- Carries the compressed-air fittings of a large machine, in the open space between two level frame rails.
- The rails are painted steel tubes with flush front faces. The lower one's top is at 320 above the floor and the upper one's underside at 654. The panel can be welded to both.
- Filter unit, 0.8 kg: two M5 screws 90 apart, feet 3 thick. From its screw line it reaches 65 up and 105 down.
- Valve, 0.3 kg: the same screw pattern, 18 up and down. It hangs below the filter, with at least 50 between them for hoses.
- People push plugs and turn the shut-off by hand: allow 100 N.
- Nobody can reach behind the panel once the machine is built.
- 30 a year.

Since nobody can get behind it, the panel has to hold its own threads. A 5 mm S235 plate gives an M5 screw a full diameter of thread, and M5 x 8 screws through 3 mm feet use exactly that depth. The plate is laser cut and tapped, with no folds.

It is 440 high to bridge the 334 gap, and laps the lower rail by 30 and the upper by 76, which leaves edges to weld. The width of 240 takes the screw pattern with room for hoses at the sides.

The two pairs of threads lie 180 apart. With 105 of filter below its line and 18 of valve above its own, 57 remain for the hoses. A hand's 100 N is little for a plate held at both ends. The corners are rounded to 6.

The part in CadQuery (millimetres):

```python
"""Air panel, from the middle of its back, which lies 510 above the floor; y points up, z to the front."""

import cadquery as cq

WALL = 5

result = (
    cq.Workplane("XY")
    .rect(240, 440)
    .extrude(WALL)
    .edges("|Z")
    .fillet(6)
    .faces(">Z")
    .workplane(origin=(0, 0, WALL))
    .rarray(90, 180, 2, 2)
    .hole(5)
)
```
